A servo arm for model aircraft turns the servo's output into the pull of a pushrod. Zero height is the top of the output's spline.

- Spline: 40 teeth, module 0.1, 30 degrees, 4.2 mm across, 2.4 mm long. A wider collar begins at -2.8 mm.
- An M2 x 4 screw with a 3.0 mm head holds the arm. At least 2.5 mm of it must enter the spline.
- Pushrod wire of 0.9 mm hooks in at radii from 10 to 15 mm.
- Load: 17 N across the arm at 15 mm, in both directions, when the servo stalls.
- A pip on the housing, 2.2 mm across, stands 5.3 mm from the axis and reaches -2.5 mm.
- The flyer fits it by hand, and it shouldn't rock on the spline.
- 100,000 a year.

Forty fine teeth have to be formed at no cost per piece, so the arm is injection moulded, with the spline on a core pin. Acetal is tough and slides well on the wire. I make the socket 0.03 mm smaller across than the spline: it goes on by hand and doesn't rock. A cone at the mouth guides it.

The hub is 6.2 mm across, which leaves about 1 mm round the teeth. A 1.0 mm floor above the spline takes the screw's head and lets 3.0 mm of thread in.

The arm sits at the top of the hub, well above the pip. It is 1.4 mm thick and tapers from 4.6 to 3.2 mm. At the hub's edge, 17 N gives 17 x 11.9 / 4.4 = 46 MPa. Acetal yields near 65, so the margin is modest. Three 1.0 mm holes at 10, 12.5 and 15 mm give a choice of throw.

CAD program (build123d, mm):

```python
"""Horn, with its arm along +x. z = 0 is the hub's foot, 2.6 mm below the top of the spline, which is the brief's zero.
SPLINE_TOP, HORN_Z and HORN_TOP are heights above the servo's underside."""

from math import acos, cos, pi, radians, sin, tan
from build123d import *

DRAFT = 0.6
EDGE_R = 0.25
BLEND_R = 0.4
PRESSURE_ANGLE, TIP_CUT = 20, 0.07  # neither affects this part: the spline has its own angle, and only gears of fewer than 17 teeth have their tips cut
LEAD_IN = 0.3
BREAK = 0.1
SPLINE, SPLINE_ANGLE = (0.1, 40, 0, 0), 30  # 40-tooth servo spline, 4.2 across
SPLINE_TOP = 29.8
HORN_Z = 27.2
HORN_TOP = 30.8
HORN_HUB_D = 6.2
ARM_REACH, ARM_T, ARM_ROOT_W, ARM_TIP_W, ARM_TIP_R = 17.1, 1.4, 4.6, 3.2, 1.4
HORN_HOLE_D = 2.2
HORN_TIGHT = 0.03  # the socket is this much smaller across than the spline
LINK_D, LINK_PITCH, LINK_HOLES, LINK_OUTER = 1.0, 2.5, 3, 15.0  # pushrod holes
LOW = (Align.CENTER, Align.CENTER, Align.MIN)


def level(z):
    return Plane.XY.offset(z)


def tip_d(gear):
    module, teeth, shift, _ = gear
    return module * (teeth + 2 + 2 * shift - 2 * TIP_CUT * (teeth < 17))


def toothed(gear, angle=PRESSURE_ANGLE):
    """The outline of an involute gear, with a tooth on +x."""
    module, teeth, shift, thinning = gear
    tip, alpha = tip_d(gear) / 2, radians(angle)
    root, base = module * (teeth / 2 + shift - 1.25), module * teeth / 2 * cos(alpha)
    thickness = module * (pi / 2 + 2 * shift * tan(alpha)) - thinning
    foot = max(root, base)

    def flank(r, tooth, side):
        roll = acos(min(base / r, 1))
        turn = 2 * pi * tooth / teeth + side * (thickness / (module * teeth) + tan(alpha) - alpha - tan(roll) + roll)
        return r * cos(turn), r * sin(turn)

    edges = []
    for k in range(teeth):
        for side in (-1, 1):
            edges.append(Edge.make_three_point_arc(*(flank(r, k, side) for r in (foot, (foot + tip) / 2, tip))))
            if root < base:
                edges.append(Edge.make_line(flank(root, k, side), flank(foot, k, side)))
        edges.append(Edge.make_three_point_arc(flank(tip, k, -1), flank(tip, k, 0), flank(tip, k, 1)))
        edges.append(Edge.make_three_point_arc(flank(root, k, 1), flank(root, k + 0.5, 0), flank(root, k + 1, -1)))
    return Face(Wire(edges))


height, socket = HORN_TOP - HORN_Z, toothed((SPLINE[0] * (1 - HORN_TIGHT / tip_d(SPLINE)), *SPLINE[1:]), SPLINE_ANGLE)
with BuildPart() as horn:
    with BuildSketch(level(height - ARM_T)) as plan:
        Polygon((ARM_REACH, ARM_TIP_W / 2), (0, ARM_ROOT_W / 2), (0, -ARM_ROOT_W / 2), (ARM_REACH, -ARM_TIP_W / 2), align=None)
        fillet(plan.vertices().group_by(Axis.X)[-1], ARM_TIP_R)
        Circle(HORN_HUB_D / 2)
        fillet([v for v in plan.vertices() if 0 < v.X < HORN_HUB_D / 2], BLEND_R)
    extrude(amount=ARM_T, taper=DRAFT)
    fillet(horn.edges().group_by(Axis.Z)[-1], EDGE_R)
    Cone(HORN_HUB_D / 2 - 0.03, HORN_HUB_D / 2, height - ARM_T, align=LOW)
    # Socket for the 40-tooth servo spline: it is pushed on by hand and stays, and has a lead-in
    extrude(socket, amount=SPLINE_TOP - HORN_Z, dir=(0, 0, 1), mode=Mode.SUBTRACT)
    Cone(tip_d(SPLINE) / 2 + BREAK, tip_d(SPLINE) / 2 - LEAD_IN, BREAK + LEAD_IN, align=LOW, mode=Mode.SUBTRACT)
    Cylinder(HORN_HOLE_D / 2, height, align=LOW, mode=Mode.SUBTRACT)
    with Locations(*[(LINK_OUTER - k * LINK_PITCH, 0) for k in range(LINK_HOLES)]):
        Cylinder(LINK_D / 2, height, align=LOW, mode=Mode.SUBTRACT)

result = horn.part
```
